A depth camera looks out through the right side of a cleaning robot, above a door. This part holds the camera behind the side shell and frames its view.

- Shell: painted ABS, 3.6 mm thick. The opening is 92 × 30 mm, and its long side falls 26° toward the rear. Here the wall slopes inward toward the door, by 10 mm over 44 mm.
- Camera: 90 × 25 × 25 mm, 72 g, with two M3 threads in its back, 22.5 mm to each side of the middle. Its plug is 36 mm from the middle, toward the rear.
- The camera looks outward and down, 48° out from the flank, with its upper front edge just behind the opening's.
- The camera must be replaceable from inside once the shell is off.
- The visible faces match the silver shell.
- 200 a year.

The camera sits at an angle to the wall, behind a tilted opening in a sloping surface. A moulded part would need slides, which 200 a year do not pay for. Resin printing makes the shape in one piece, with faces smooth enough to paint silver.

The body is 100 mm long and reaches 42 mm behind the shell's outer face. Its front follows the inside of the wall, slope included, with 0.08 mm for glue.

From the opening a funnel, 92 mm long like the opening, leads back to the camera's front and leaves all of it uncovered. The camera's seat is 90.6 mm long and open below. The camera slides in from there, and two M3 screws through the 3 mm back wall hold it at 48°. A 14 × 8 mm slot beside them lets the plug through.

The part in CadQuery (millimetres):

```python
"""Right pocket.

The origin is on the shell's outer face, at its foot: x points forward, y up and z outward, and the opening's middle is at (-211, 427).
The pocket is drawn for the left side, where x points to the rear, and then mirrored.
"""

import math
import cadquery as cq

SHELL_WALL = 3.6
RECESS = [(-80, 48), (272, 48), (272, 421), (168, 472), (-12, 455)]
DOOR = [(-67, 57), (257, 57), (253, 380), (151, 430), (-3, 430)]
RECESS_DEEP = 10
DOOR_GAP = 0.8
POCKET, POCKET_AT, POCKET_TURN = (92, 30), (211, 427), -26


def inset(points, by):
    """The anticlockwise polygon moved inward, by one amount or by one for each side."""
    out, by = [], by if isinstance(by, list) else [by] * len(points)
    for k, (a, b, c) in enumerate(zip([points[-1], *points], points, [*points[1:], points[0]])):
        m, n = (cq.Vector(p[1] - q[1], q[0] - p[0], 0).normalized() for p, q in ((a, b), (b, c)))
        cross = m.x * n.y - m.y * n.x
        out.append((b[0] + (by[k - 1] * n.y - by[k] * m.y) / cross, b[1] + (by[k] * m.x - by[k - 1] * n.x) / cross))
    return out


def door_recess(wall=0.0):
    """The hollow that the door lies in, seen from outside; with wall, the same on the shell's inside."""
    ring = lambda points, w: cq.Wire.makePolygon([cq.Vector(u, v, w) for u, v in points], close=True)
    floor = inset(DOOR, -DOOR_GAP)
    runs = [
        ring(RECESS, 0).distance(cq.Vertex.makeVertex((a[0] + b[0]) / 2, (a[1] + b[1]) / 2, 0))
        for a, b in zip(floor, [*floor[1:], floor[0]])
    ]
    grow = [-wall * math.tan(math.atan2(RECESS_DEEP, run) / 2) for run in runs]
    return cq.Solid.makeLoft(
        [ring(inset(RECESS, grow), 1), ring(inset(RECESS, grow), -wall), ring(inset(floor, grow), -RECESS_DEEP - wall)],
        True,
    )


GLUE = 0.08
CAMERA, CAMERA_HOLES = (90, 25, 25), [(22.5, 0), (-22.5, 0)]  # a stereo depth camera with two M3 holes in its back
POCKET_TILT, POCKET_LIP = 48, (13.5, -4.5)  # the camera looks so far out from the flank, and its upper edge lies just behind the opening's
POCKET_LENS = cq.Location((0, *POCKET_LIP), (90 - POCKET_TILT, 0, 0)) * cq.Location((0, -CAMERA[1] / 2, -CAMERA[2]))
USB_AT, USB_SLOT = (36, 0), (14, 8)


def make_left_pocket():
    """The camera slides in from below, and looks out through a funnel."""
    (long, wide), half = POCKET, CAMERA[1] / 2
    on_camera = lambda up, out: (POCKET_LENS * cq.Location((0, up, out))).toTuple()[0][1:]
    face = -SHELL_WALL - GLUE
    body = (
        cq.Workplane("YZ")
        .polyline([
            (-wide / 2 - 4, face),
            (-wide / 2 - 4, -18),
            on_camera(-half, CAMERA[2] - 5),
            on_camera(-half, -3),
            on_camera(half + 3.5, -3),
            (wide / 2 + 20, face),
        ])
        .close()
        .extrude(long / 2 + 4, both=True)
    )
    funnel = (
        cq.Workplane("YZ")
        .polyline([
            (-wide / 2, 0),
            (-wide / 2, -13),
            on_camera(-half, CAMERA[2]),
            on_camera(half, CAMERA[2]),
            (POCKET_LIP[0], 0),
        ])
        .close()
        .extrude(long / 2, both=True)
    )
    camera = (
        cq.Workplane("XY", origin=(0, -10, 0))
        .box(CAMERA[0] + 0.6, CAMERA[1] + 20.6, CAMERA[2] + 0.4, centered=(True, True, False))
    )
    holes = cq.Workplane("XY").pushPoints(CAMERA_HOLES).circle(3.4 / 2).extrude(-5)
    usb = cq.Workplane("XY").center(*USB_AT).rect(*USB_SLOT).extrude(-5)
    return (
        body
        .cut(funnel)
        .cut(camera.union(holes).union(usb).val().moved(POCKET_LENS))
        .rotate((0, 0, 0), (0, 0, 1), POCKET_TURN)
        .translate((*POCKET_AT, 0))
        .cut(door_recess(SHELL_WALL + GLUE))
    )


result = make_left_pocket().mirror("YZ")
```
